Beginners fly into walls, and this piece keeps a drone's propeller off them on its outboard side. Customers replace it by hand. Datum: rotor axis, x outboard, z up from the pod's underside.

- Pod: radius 9.6 mm at x 0 and 8.9 mm at x 3.1. A ledge faces up at z 7.6 and ends at x 12. The arm runs inboard, 11.2 mm wide, and flares from x -12.5 to 15.3 mm where it meets the pod at x -5.8.
- Two notches in the pod at ±122°, 2.4 mm wide and 1.6 mm deep. Their lower faces start at z 2.0 and rise 30° inward.
- Some pods have a leg below, x 0.8 to 9.2 and 11.6 mm wide at its root, narrowing downward. One design must fit all pods, pushed on from below.
- Propeller: 120 mm diameter, blades between z 16 and 21.
- Reach: within 80 mm of the rotor axis.
- Drone: 145 g.
- Must stay on in a bump, come off with a thumb, and be light.
- 400,000 a year.

A bumper that clips on and off has to bend without cracking, so it is polypropylene. Injection moulding makes loop, cup and latch in one shot, with no slides.

The cup slides up round the pod with 0.1 mm of play, and an opening in its floor passes the leg. Outboard, 1 mm slits free a tongue 5.6 mm wide, whose 0.9 mm barb hooks over the ledge; a thumb tab below opens it. One catch alone would let the loop tip up toward the blades, so two hooks at the cup's inboard ends enter the pod's notches. Their sloping faces let them ride out when the guard is pulled.

Two rails, 6 mm deep, run beneath the propeller, then rise at 57.5° to a crossbar about 79 mm from the axis, just within the 80 mm reach. Blade tips clear them by about 8 mm. Rails 3.3 mm deep with a gap of 5 mm would save about 1 g, but their tip would give an estimated 3 mm per newton, so 1.7 N, or a bump at about 0.25 m/s, would already bring them to the blades. That is too weak for beginners; the deep rails and the wider gap withstand an estimated 12 N, or 0.8 m/s. A hard hit can still reach the blades.

CAD program (CadQuery, mm):

```python
"""Guard. A loop on a cup that slides up over the pod. Its latch hooks over the pod's ledge, and two hooks in the pod's notches keep it from tipping toward the blades."""

import math
import cadquery as cq

WALL = 1.0
DRAFT = 1.0
RIB_DRAFT = 0.6
PLAY = 0.1  # a side, between mouldings
ARM_W = 11.2
ARM_SPLIT = 3.8
FLARE = (-12.5, (-4, 8.2))  # corner x; end inside the pod
POD_R = 9.6
SKIRT_X, SKIRT_R, SKIRT_TOP = 3.1, 8.9, 7.6
RAIL_START, RAIL_KNEE, RAIL_RISE, RAIL_BEND, RAIL_Z, RAIL_H = -1.2, 64.9, 57.5, 22, -0.8, 6  # deep, and well clear of the blades, for bumps
RAIL_Y, RAIL_W = (11.8, 10.5), (2.7, 2.4)  # outside and width, at the pod and at the tip
GUARD_TOP, GUARD_SHOULDER, GUARD_BAR_Y, GUARD_BAR_H = 21.7, 17, 6.9, 2.6
RING_WALL, RING_END, RING_Z, RING_LOW, RING_HIGH, RING_STEP_X, RING_LEDGE = 1.25, -7, -1.4, 4.3, 6.3, 6.5, 1.8
RING_FLOOR = (-1.25, 0.7, 9.45)  # the floor's start and its opening: it ties the cup behind and before the leg, and leaves the inboard ends free to spring
LATCH_W, LATCH_SLIT, LATCH_ROOT, LATCH_TOP = 5.6, 1, 0.9, 9.2  # slits free the latch
BARB, BARB_W, BARB_Z = 0.9, 4, SKIRT_TOP + PLAY
HOOK_AT = 122
HOOK = 0.5
HOOK_W = 2
HOOK_Z = 2
HOOK_RETURN = 30
TAB_END = 18.6
TAB_Z = 5.3
TAB_LIP = 7.7


def tan(degrees):
    return math.tan(math.radians(degrees))


def polar(r, degrees, about=(0, 0)):
    return about[0] + r * math.cos(math.radians(degrees)), about[1] + r * math.sin(math.radians(degrees))


def twin(points):
    """A half outline that runs up the +x side, closed down the -x side."""
    return [*points, *((-p[0], *p[1:]) for p in reversed(points) if p[0])]


def outline(points, plane="XY", origin=(0, 0, 0)):
    """A closed wire through corners (x, y) or (x, y, radius), from a sharp first corner."""
    corners = [cq.Vector(*p[:2]) for p in points]
    sketch = cq.Workplane(plane, origin=origin).moveTo(*points[0][:2])
    for k, p in enumerate(points[1:], 1):
        if len(p) < 3:
            sketch = sketch.lineTo(*p)
            continue
        here, back, on = corners[k], corners[k - 1], corners[(k + 1) % len(corners)]
        a, b = (back - here).normalized(), (on - here).normalized()
        half = math.acos(a.dot(b)) / 2
        reach = p[2] / math.tan(half)
        start, end = here + a * reach, here + b * reach
        middle = here + (a + b).normalized() * (p[2] / math.sin(half) - p[2])
        sketch = sketch.lineTo(start.x, start.y).threePointArc((middle.x, middle.y), (end.x, end.y))
    return sketch.close()


def slab(x0, x1, y0, y1, z0, z1):
    return cq.Workplane("XY", origin=(x0, y0, z0)).box(x1 - x0, y1 - y0, z1 - z0, centered=False)


def skin(sections):
    return cq.Workplane(obj=cq.Solid.makeLoft([s.val() for s in sections], True))


def hook_face(r):
    """The height at that radius of the sloping face on which a hook holds."""
    return HOOK_Z + (POD_R - r) * tan(HOOK_RETURN)


def rail_curve(lift):
    """The guard's rail from the side, lift above its underside."""
    knee = RAIL_KNEE - lift * tan(RAIL_RISE / 2)
    top = GUARD_TOP + 3
    return [(RAIL_START, RAIL_Z + lift), (knee, RAIL_Z + lift, RAIL_BEND - lift), (knee + (top - RAIL_Z - lift) / tan(RAIL_RISE), top)]


def ring_plan(gap, z):
    """The pod's outline, so much larger."""
    lean = math.degrees(math.acos((POD_R - SKIRT_R) / SKIRT_X))
    a, b = ([polar(r + gap, t, (x, 0)) for t in turns] for x, r, turns in ((0, POD_R, (lean, 180, -lean)), (SKIRT_X, SKIRT_R, (-lean, 0, lean))))
    return cq.Workplane("XY", origin=(0, 0, z)).moveTo(*a[0]).threePointArc(a[1], a[2]).lineTo(*b[0]).threePointArc(b[1], b[2]).close()


def ring(gap, z0, z1, draft=DRAFT):
    """The pod's outline, gap larger at z0, narrowing on its way to z1."""
    return skin([ring_plan(gap, z0), ring_plan(gap - abs(z1 - z0) * tan(draft), z1)])


POD_END = SKIRT_X + SKIRT_R
RING_WAIST = RAIL_Z + RAIL_H


def arm():
    """The end of the arm where it flares into the pod, with play."""
    half = ARM_W / 2 + 1.5 * PLAY
    flare_x, (end_x, end_y) = FLARE
    end_y += 1.5 * PLAY
    return outline([(end_x, -end_y), (flare_x, -half), (flare_x, half), (end_x, end_y)], origin=(0, 0, -PLAY)).extrude(RING_HIGH + PLAY)


def latch_slits():
    half = LATCH_W / 2 + LATCH_SLIT
    top = RING_HIGH + 2
    section = twin([(half, LATCH_ROOT), (half + (top - LATCH_ROOT) * tan(RIB_DRAFT), top)])
    return outline(section, "YZ", (SKIRT_X, 0, 0)).extrude(POD_END + RING_WALL + 1 - SKIRT_X)


def barb_window(top):
    """The way of the core that forms the barb."""
    return slab(POD_END - BARB - 0.3, POD_END + PLAY, -BARB_W / 2, BARB_W / 2, RING_Z - 1, top)


def open_end(top):
    """The way of the core that forms the hooks."""
    way = cq.Workplane("XY", origin=(0, 0, RING_Z - 1)).circle(POD_R + PLAY).extrude(top - RING_Z + 1)
    return way.intersect(slab(RING_END - 1, RING_FLOOR[0], -2 * POD_R, 2 * POD_R, RING_Z - 2, top + 1))


lean, low = (GUARD_SHOULDER + 2) * tan(RIB_DRAFT), -2
loops = [[], []]
for x, y, w in zip((RAIL_START - 1, RAIL_KNEE + 18), RAIL_Y, RAIL_W):
    loops[0].append(outline(twin([(y - lean, low), (y, GUARD_SHOULDER), (GUARD_BAR_Y, GUARD_TOP)]), "YZ", (x, 0, 0)))
    loops[1].append(outline(twin([(y - w + lean, low - 1), (y - w, GUARD_SHOULDER - 0.6), (GUARD_BAR_Y - 1.1, GUARD_TOP - GUARD_BAR_H)]), "YZ", (x, 0, 0)))
band = outline(rail_curve(0) + rail_curve(RAIL_H)[::-1], "XZ").extrude(15, both=True)
inner, outer = POD_END + PLAY, POD_END + PLAY + RING_WALL
rim = outline([(RING_END, -3), (30, -3), (30, RING_HIGH), (RING_STEP_X + 2, RING_HIGH, 1), (RING_STEP_X, RING_LOW, 1), (RING_END + 0.3, RING_LOW, 2.5)], "XZ")

guard = ring(PLAY + RING_WALL, RING_WAIST, RING_Z).faces("<Z").edges().fillet(0.6)
guard = guard.union(ring(PLAY + RING_WALL, RING_WAIST, RING_HIGH + 1))
guard = guard.intersect(rim.extrude(15, both=True))
guard = guard.union(band.intersect(skin(loops[0])).cut(skin(loops[1])))

floor_opening = ring_plan(-RING_LEDGE, RING_Z - 1).extrude(1 - RING_Z).intersect(slab(*RING_FLOOR[1:], -POD_R, POD_R, RING_Z - 2, 1))
guard = guard.cut(ring(PLAY, -PLAY, RING_HIGH + 2, -RIB_DRAFT)).cut(floor_opening)
guard = guard.cut(arm())
guard = guard.cut(latch_slits()).cut(barb_window(LATCH_ROOT)).cut(open_end(0))

tip, wall = POD_R - HOOK, POD_R + 4 * PLAY
hook = [(wall, hook_face(wall) + 0.02), (tip, hook_face(tip) + 0.02), (tip, hook_face(tip) + 0.25), (wall, ARM_SPLIT + 0.3)]
for turn in (HOOK_AT, -HOOK_AT):
    guard = guard.union(outline(hook, "XZ").extrude(HOOK_W / 2, both=True).rotate((0, 0, 0), (0, 0, 1), turn))

latch = [(inner, RING_Z + 0.6), (outer - 0.1, RING_Z + 0.6), (outer, TAB_Z), (TAB_END, TAB_Z, 0.5), (TAB_END, TAB_LIP, 0.4), (TAB_END - WALL, TAB_LIP, 0.4),
         (TAB_END - WALL - 0.3, TAB_Z + RING_WALL), (outer, TAB_Z + RING_WALL), (outer - 0.1, LATCH_TOP), (inner + 0.08, LATCH_TOP)]
barb = [(inner + 0.3, LATCH_TOP), (POD_END - BARB, BARB_Z + 0.35), (POD_END - BARB, BARB_Z), (inner - 0.08, BARB_Z), *latch[:2]]
for side, w in ((latch, LATCH_W), (barb, BARB_W)):
    guard = guard.union(outline(side, "XZ").extrude(w / 2, both=True))

result = guard
```
